Design the upper half of the case for a thumb-sized USB charger, 200,000 a year, which is plugged in and pulled out by hand and never needs opening. With zero at the front on the joint plane, the lower half has a 35.3 x 15.6 mm rim with 1 mm walls, and two posts on the centreline, 11 and 25 mm back, bored 1.32 mm wide down to 3.3 mm below the joint plane. Its cross rib, 3.9 mm back, comes up to 2.27 mm below that plane, under the plug's shell. A circuit board 0.8 mm thick lies centred on the joint plane with 1.4 mm holes over those posts; a USB-A plug shell, 12 x 4.5 mm, leaves through the front and reaches 4.5 mm inside; a cord relief with a 4 mm neck leaves through the rear; and a 12 mm round label goes on top, 12.4 mm back.

Since nobody opens it, the case is welded, which saves screws. Two 0.3 mm ridges along the long rims melt into the lower half under ultrasound. ABS welds well to itself and moulds cheaply.

Two 1.2 mm pegs pass through the board into the bored posts. They line up the halves for welding and stop the board from sliding when the plug is pulled. Shoulders round the pegs end 0.05 mm above the board, so it is held down without being crushed.

The plug also tips up and down as it is pushed in. A cross rib 3.9 mm from the front lies 0.02 mm over its shell and stops its inner end from rising; the lower half's rib stops it from sinking. Together they take that load off the solder joints.

The rear edge is rounded at 3.2 mm for the hand. A thumb scoop starts 20 mm from the front and deepens to 0.25 mm toward the rear, so the label ahead of it stays on a flat face.

The model, in CadQuery:

```python
"""Charger top."""

import math
import cadquery as cq

WALL = 1.0
DRAFT = 1
BOARD_THICKNESS = 0.8
USB_SHELL = (12, 4.5)
USB_PLAY = 0.04
USB_RIB_X = 3.9
CASE_LENGTH, CASE_WIDTH, CASE_HEIGHT, CASE_TAIL_R, CASE_EDGE_R = 35.3, 15.6, 8.6, 3.2, 1
CASE_PEGS, CASE_PEG_D, WELD_RIDGE = (11, 25), 1.2, 0.3
THUMB_REST_X, THUMB_REST = 20, (10.5, 6, 0.25)
RELIEF_NECK_D = 4


def lean(height, angle=DRAFT):
    return height * math.tan(math.radians(angle))


def post(d, bottom, top, draft=DRAFT):
    """A round boss or core on the z axis, of diameter d at its top; a positive draft widens it downward."""
    return cq.Workplane(
        obj=cq.Solid.makeCone(d / 2 + lean(top - bottom, draft), d / 2, top - bottom, cq.Vector(0, 0, bottom))
    )


def case_body(inset):
    """One half of the charger's case, on z = 0 and along +x from its front; inset by a wall, it is the hollow."""
    return (
        cq.Workplane("XY")
        .center(CASE_LENGTH / 2, 0)
        .rect(CASE_LENGTH - 2 * inset, CASE_WIDTH - 2 * inset)
        .extrude(CASE_HEIGHT / 2 - 1.15 * inset, taper=1.5)
        .edges(">Z")
        .edges(">X")
        .fillet(CASE_TAIL_R - inset)
        .edges()
        .filter(lambda e: e.Center().z > 0.01 and (abs(e.Center().y) > 1 or e.Center().x < 2))
        .fillet(CASE_EDGE_R - inset / 2)
    )


def case_ports():
    """The openings for the USB plug and the strain relief."""
    plug = cq.Workplane("XY", origin=(WALL / 2, 0, 0)).box(WALL + 0.6, USB_SHELL[0] + 0.2, USB_SHELL[1] + USB_PLAY)
    relief = (
        cq.Workplane("YZ", origin=(CASE_LENGTH - WALL, 0, 0))
        .circle(RELIEF_NECK_D / 2)
        .extrude(WALL + 0.5, both=True)
    )
    return plug.union(relief)


def case_room():
    """The hollow with a rib that bears on the plug's shell, and two posts that hold the board."""
    rib = cq.Workplane("XY", origin=(USB_RIB_X, 0, (USB_SHELL[1] + USB_PLAY) / 2)).box(
        0.8, CASE_WIDTH, CASE_HEIGHT / 2, centered=(True, True, False)
    )
    room = case_body(WALL).cut(rib)
    board_post = post(CASE_PEG_D + 0.7, BOARD_THICKNESS / 2 + 0.05, CASE_HEIGHT / 2, -DRAFT)
    for x in CASE_PEGS:
        room = room.cut(board_post.translate((x, 0, 0)))
    return room


def case_pegs():
    return (
        cq.Workplane("XY", origin=(0, 0, BOARD_THICKNESS))
        .pushPoints([(x, 0) for x in CASE_PEGS])
        .circle(CASE_PEG_D / 2)
        .extrude(-(BOARD_THICKNESS + 2.7))
        .edges("<Z")
        .chamfer(0.3)
    )


def thumb_rest():
    """A shallow scoop that deepens toward the case's tail."""
    length, width, depth = THUMB_REST
    return (
        cq.Workplane("XY", origin=(THUMB_REST_X, 0, CASE_HEIGHT / 2))
        .transformed(rotate=(0, math.degrees(depth / length), 0))
        .ellipse(length, width)
        .extrude(1)
    )


# energy directors, which melt into the other rim
weld_ridges = (
    cq.Workplane("YZ", origin=(CASE_LENGTH / 2, 0, 0))
    .center((CASE_WIDTH - WALL) / 2, 0)
    .polyline([(-WELD_RIDGE, 0), (0, -WELD_RIDGE), (WELD_RIDGE, 0)])
    .close()
    .extrude(CASE_LENGTH / 2 - 2 * WALL, both=True)
    .mirror("XZ", union=True)
)

result = (
    case_body(0)
    .cut(thumb_rest())
    .cut(case_ports())
    .cut(case_room())
    .union(case_pegs())
    .union(weld_ridges)
)
```
